Please design the small driving gear of a right-angle air spindle. Its shaft turns at 24,500 rpm, clockwise seen from behind, with up to 0.59 N·m. The driven gear stands at 90 degrees, turns 11/15 as fast, has an outer pitch diameter of 22.5 mm, and will be cut to suit your teeth.

Datum: the point where the axes cross. A ball bearing's inner ring, 8 mm bore, stands 20 mm behind it, and your part seats against it; only that bearing takes thrust, rearward. The shaft stands out of the bearing with 2.5 mm of 8 mm journal, then M6 right-hand, ending 9.5 mm from the datum.

At assembly a 15 mm bearing passes through the datum along the driven gear's axis. A shim of 19 mm bore has to slip over your part from the front. It runs in grease. 400 a year, each with its gear.

With 11 teeth against 15, the outer module is 1.5, the finest our ball mill can cut. Spiral teeth at 35 degrees run more smoothly than straight ones at 21 m/s. I make them left-handed: with this rotation the thrust leads out of mesh, onto the bearing.

The passing bearing limits the face width. At 3.6 mm the teeth stay 7.75 mm from the datum, and the bearing needs 7.5; at 4 mm they would touch it. The tips are 18.7 mm across and clear the shim. At stall the teeth carry 0.59 N·m / 7.2 mm = 82 N.

The part screws onto the M6, which the drive tightens, and an 8.01 mm pilot centres it. Flats of 10 mm on the 12 mm hub take a spanner.

16MnCr5 is turned, the teeth are milled with 0.01 mm of crowning, then case-hardened with the thread plugged. Pilot and back face are ground, and the pair is lapped together.

CAD program (CadQuery, mm):

```python
"""Pinion. Left-handed, so that its thrust leads out of mesh; the drive tightens its thread."""

import cadquery as cq
from math import acos, asin, atan, cos, hypot, log, pi, radians, sin, tan

BEARING_FIT = 0.005  # journals are ground to k5
EDGE = 0.3
LEAD_IN = 0.5
SPINDLE_X = 19
B608 = (8, 22, 7)
MODULE = 1.5  # the smallest that a 1 mm ball mill can cut
PINION_TEETH, GEAR_TEETH = 11, 15
FACE_WIDTH = 3.6  # at assembly the 15 mm bearing passes the pinion's toe
PRESSURE_ANGLE, SPIRAL_ANGLE = 20, 35
BACKLASH = 0.12  # set by shims at assembly; more than the whole end play of the driven gear's bearing can take away
CROWNING, TIP_RELIEF = 0.01, 0.01  # how far a flank falls back at toe and heel, and at its tip
ADDENDUM, TIP_CLEARANCE = 0.82, 0.19  # in modules
SHIFT, ROOT_FILLET = 0.08, 0.3  # in modules
PINION_BEARING_X = 39
PINION_FACE, PINION_HUB_D = 9, 12
PINION_AF, PINION_FLAT_L = 10, 4
PINION_THREAD_D, PINION_PILOT_L = 6, 2.5
CONE_DISTANCE = MODULE * hypot(PINION_TEETH, GEAR_TEETH) / 2
JOURNAL_8 = B608[0] + BEARING_FIT


class Bevel:
    """The cones and spherical involute flanks of one spiral bevel gear. Cone angles are in radians; hand is 1 for right, -1 for left."""

    def __init__(self, teeth, mate, shift, hand):
        self.teeth, self.hand = teeth, hand
        self.pitch = atan(teeth / mate)
        self.tip = self.pitch + atan((ADDENDUM + shift) * MODULE / CONE_DISTANCE)
        self.root = self.pitch - atan((ADDENDUM + TIP_CLEARANCE - shift) * MODULE / CONE_DISTANCE)
        transverse = atan(tan(radians(PRESSURE_ANGLE)) / cos(radians(SPIRAL_ANGLE)))
        self.base = asin(sin(self.pitch) * cos(transverse))
        self.pitch_gap = (pi / 2 - 2 * shift * tan(transverse) + BACKLASH / MODULE / 2) / teeth

    def involute(self, cone):
        cone = max(cone, self.base + 1e-9)
        return acos(cos(cone) / cos(self.base)) / sin(self.base) - acos(tan(self.base) / tan(cone))

    def half_gap(self, cone):
        relief = TIP_RELIEF * max((cone - self.pitch) / (self.tip - self.pitch), 0) ** 2 / (CONE_DISTANCE * sin(cone))
        return self.pitch_gap + self.involute(cone) - self.involute(self.pitch) + relief

    def gap_outline(self):
        """One gap from tip to tip, as (cone angle, angle about the axis)."""
        foot, top, sweep = self.root + ROOT_FILLET * MODULE / CONE_DISTANCE, self.tip + 0.01, radians(90 - PRESSURE_ANGLE)
        fillet_points = [(self.root + (foot - self.root) * (1 - cos(t)) / (1 - cos(sweep)), self.half_gap(foot) * sin(t) / sin(sweep))
                         for t in (sweep / 3, 2 * sweep / 3)]
        side = fillet_points + [(cone := foot + (top - foot) * k / 6, self.half_gap(cone)) for k in range(7)]
        return [(cone, -angle) for cone, angle in side[::-1]] + [(self.root, 0)] + side

    def point(self, distance, cone, angle):
        """A point of the first gap, which winds along a logarithmic spiral, and widens toward both ends by the crowning."""
        middle = CONE_DISTANCE - FACE_WIDTH / 2
        angle *= 1 + CROWNING * (2 * (distance - middle) / FACE_WIDTH) ** 2 / (self.pitch_gap * middle * sin(self.pitch))
        angle += self.hand * tan(radians(SPIRAL_ANGLE)) * log(distance / middle) / sin(self.pitch)
        return distance * sin(cone) * cos(angle), distance * sin(cone) * sin(angle), distance * cos(cone)

    def rim(self, distance, cone):
        """(diameter, z) where a cone meets the toe or the heel."""
        reach = distance / cos(cone - self.pitch)
        return 2 * reach * sin(cone), reach * cos(cone)

    def crown(self):
        """The blank's outline from the toe over the tips to the foot of the back cone."""
        return [self.rim(CONE_DISTANCE - FACE_WIDTH, self.tip), self.rim(CONE_DISTANCE, self.tip),
                self.rim(CONE_DISTANCE, self.root - 0.03)]

    def dish(self, z):
        """(diameter, z) where the front cone, which runs down from the tips, meets the face at z."""
        d, top = self.crown()[0]
        return d - 2 * (z - top) / tan(self.pitch), z

    def gap(self):
        first, last = self.crown()[0][1] - 0.2, self.crown()[-1][1] + 0.2
        sections = []
        for k in range(7):
            z = first * (last / first) ** (k / 6)
            points = [self.point(z / cos(cone), cone, angle)[:2] for cone, angle in self.gap_outline()]
            outside = self.point(z / cos(self.tip + 0.05), self.tip + 0.05, 0)[:2]
            sections.append(cq.Workplane("XY", origin=(0, 0, z)).spline(points).lineTo(*outside).close().val())
        return cq.Workplane(obj=cq.Solid.makeLoft(sections))


PINION = Bevel(PINION_TEETH, GEAR_TEETH, SHIFT, -1)
PINION_BACK = PINION_BEARING_X - SPINDLE_X
PINION_PILOT_D, PINION_PILOT_Z = JOURNAL_8 + BEARING_FIT, PINION_BACK - PINION_PILOT_L
PINION_OUT = [*PINION.crown(), (PINION_HUB_D, PINION.crown()[-1][1]),
              (PINION_HUB_D, PINION_BACK - EDGE), (PINION_HUB_D - 2 * EDGE, PINION_BACK)]
PINION_IN = [PINION.dish(PINION_FACE), (PINION_THREAD_D, PINION_FACE), (PINION_THREAD_D, PINION_PILOT_Z - LEAD_IN),
             (PINION_PILOT_D, PINION_PILOT_Z - LEAD_IN),
             (PINION_PILOT_D, PINION_BACK - EDGE), (PINION_PILOT_D + 2 * EDGE, PINION_BACK)]
PINION_FLAT_Z = PINION_PILOT_Z - LEAD_IN - PINION_FLAT_L

pinion = (
    cq.Workplane("XZ")
    .polyline([(d / 2, z) for d, z in PINION_OUT + PINION_IN[::-1]])
    .close()
    .revolve(360, (0, 0, 0), (0, 1, 0))
)

gap = PINION.gap()
for k in range(PINION_TEETH):
    pinion = pinion.cut(gap.rotate((0, 0, 0), (0, 0, 1), 360 * k / PINION_TEETH))

# two spanner flats, square to Y
flats = (
    cq.Workplane("XY", origin=(0, 0, PINION_FLAT_Z))
    .pushPoints([(0, PINION_AF), (0, -PINION_AF)])
    .rect(2 * PINION_AF, PINION_AF)
    .extrude(PINION_FLAT_L)
)

result = pinion.cut(flats)
```
